- Turns the heat of an overload into a push on a breaker's trip lever.
- Datum: upper end of the flat on its metal carrier (height 0), where it is fixed; w sideways from the pole's centre plane. The carrier spans w −4 to 2.
- Trip lever's heel: height 30.5, w −5.5 to −3.9.
- Estimated rise: 70 K at 4.52 A, when the heel point must move less than 1.5 mm; 115 K at 5.8 A, when it must move more than 1.5 mm against the heel's resistance of about 1.6 N.
- A flat-wound heater with 0.2 mm sleeving surrounds it at heights 4 to 11.5, centred at w −2.8; inside the sleeving there is room for 5.7 x 1.2 mm. Its upper end is welded to this part, which carries the 4 A down to the carrier.
- A coil spring passes at height 23.3, Ø4.4, reaching w −2.2.
- 2,000,000 a year.

Clad strip with a bending constant of about 20e-6 per K suits the two temperatures. Over 30.5 mm at 1 mm thickness it moves 20e-6 × 70 × 30.5² = 1.3 mm, and 2.1 mm at 115 K. Both limits are kept, though with little to spare, so samples must confirm them.

At 1 mm thick the strip gives about 5 N/mm, so pushing 1.6 N costs some 0.3 mm and leaves 1.8 mm at 115 K. Stress at the root is 1.6 × 30.5 / 0.83 = 59 MPa.

It is 5 mm wide where the heater surrounds it, for a good heat path. Above that, one side tapers away and leaves 2.5 mm, whose edge at w −2.8 clears the coil spring by 0.6 mm and still covers most of the heel. The strip is 35 mm long: 3 mm lie on the carrier and 1.5 mm reach past the heel.

It is blanked flat, with the side that expands more toward the carrier, so it bends toward the heel.

The model, in OpenSCAD:

```openscad
// Bimetal, drawn lying flat: x runs up the strip from its lower end, at height -3;
// y runs with w from w -2.8; z = 0 is the face on the carrier, the side that expands more.

$fn = 96;

BIMETAL_T = 1;
BIMETAL_W = 5;
BIMETAL_L = 35;
BIMETAL = [[0, -BIMETAL_W / 2, 0.5], [BIMETAL_L, -BIMETAL_W / 2, 0.5], [BIMETAL_L, 0, 0.5], [23.5, 0, 2], [17, BIMETAL_W / 2, 2],
           [0, BIMETAL_W / 2, 0.5]];  // narrower where it passes the contact spring

function xy(p) = [p[0], p[1]];
function unit(v) = v / norm(v);

// The arc that rounds corner p between its neighbours a and b.
function corner_arc(a, p, b, r) =
    let (
        u = unit(a - p),
        v = unit(b - p),
        half = acos(u * v) / 2,
        centre = p + unit(u + v) * r / sin(half),
        first = p + u * r / tan(half) - centre,
        start = atan2(first[1], first[0]),
        sweep = sign(cross(-u, v)) * (180 - 2 * half),
        steps = ceil($fn * abs(sweep) / 360)
    )
    [for (i = [0 : steps])
        let (angle = start + sweep * i / steps)
        centre + r * [cos(angle), sin(angle)]];

// A face from counterclockwise corners [u, v, radius].
module outline(points) {
    n = len(points);
    polygon([
        for (i = [0 : n - 1])
            each corner_arc(xy(points[(i + n - 1) % n]), xy(points[i]),
                            xy(points[(i + 1) % n]), points[i][2])
    ]);
}

linear_extrude(BIMETAL_T)
    outline(BIMETAL);
```
